Power and USB enter a robot hand through its wrist face, and this panel holds the sockets so that the wiring can be made up on the bench. It covers an opening 14 mm wide and 32 high. Taking the opening's centre as datum, holes for 2.2 mm screws lie 18.5 above and below. The arm's neck stands 10.3 to the left, the edge of the hand is 8.7 to the right, and the face is 47 high, 23 of it below the datum and 24 above.

Three sockets snap into a 2 mm panel. The power socket is 6.9 x 12.9, with spring ears 3.9 wide and 16.7 over both, and a latch ramp standing 1.4 off one long side that a finger must reach. Two USB sockets are 5 x 10.6 behind flanges of 6.6 x 12.2. People pull plugs daily. Make 20 a year.

The sockets' catches fix the thickness at 2, and with three cut-outs in so small a panel the webs come out narrow. I don't trust printed webs that narrow under daily plugging, so I laser-cut the plate from 5052 aluminium sheet.

The body is 16.4 x 34, with a rounded ear 6.5 wide at each end for the screws. The power socket goes in the upper half, 2.6 toward the neck. That leaves space on the far side for its latch, and a notch lets the ramp through from behind. The USB sockets stand side by side below it, 7.2 apart, so their flanges clear each other by 0.6. Each cut-out has 0.1 of play a side. The narrowest web, between the power socket's ear slot and the USB opening under it, is 1.85.

CAD program (CadQuery, mm):

```python
"""Socket plate. It carries the three sockets, so that the harness is made up on the bench and goes in whole"""

import cadquery as cq

CLEAR_22 = 2.5
PORT_PLATE, PORT_T, PORT_EAR, PORT_SCREWS = (16.4, 34), 2, 6.5, 37  # socket plate; width of its ears and pitch of their screws
PORT_PLAY = 0.1
POWER_PORT = (6.9, 12.9)
POWER_AT = (-2.6, 6.5)
POWER_EARS = (3.9, 16.7)
POWER_RAMP = (1.4, 1.4, 3)
POWER_NOTCH = 2
USB_PORT = (5, 10.6)
USB_AT = [(3.6, -9.2), (-3.6, -9.2)]
PORTS = [(POWER_PORT, POWER_AT), (POWER_EARS, POWER_AT), *[(USB_PORT, at) for at in USB_AT]]


def rounded_block(width, height, radius, at=(0, 0)):
    """A block as thick as the plate, with rounded corners."""
    return (
        cq.Workplane("XY")
        .box(width, height, PORT_T, centered=(True, True, False))
        .edges("|Z")
        .fillet(radius)
        .translate((at[0], at[1], 0))
    )


def socket_plate_blank():
    """A plate with an ear at each end."""
    ears = cq.Workplane("XY").slot2D(PORT_SCREWS + PORT_EAR, PORT_EAR, 90).extrude(PORT_T)
    return rounded_block(*PORT_PLATE, 1).union(ears)


plate = socket_plate_blank()
for body, at in PORTS:
    plate = plate.cut(rounded_block(body[0] + 2 * PORT_PLAY, body[1] + 2 * PORT_PLAY, 0.5, at))

# notch for the latch's ramp
notch_at = (POWER_AT[0] + POWER_PORT[0] / 2, POWER_AT[1])
plate = plate.cut(rounded_block(2 * (POWER_RAMP[0] + 3 * PORT_PLAY), POWER_NOTCH, 0.3, notch_at))

plate = (
    plate.faces(">Z")
    .workplane(origin=(0, 0, 0))
    .pushPoints([(0, -PORT_SCREWS / 2), (0, PORT_SCREWS / 2)])
    .hole(CLEAR_22)
)

result = plate
```
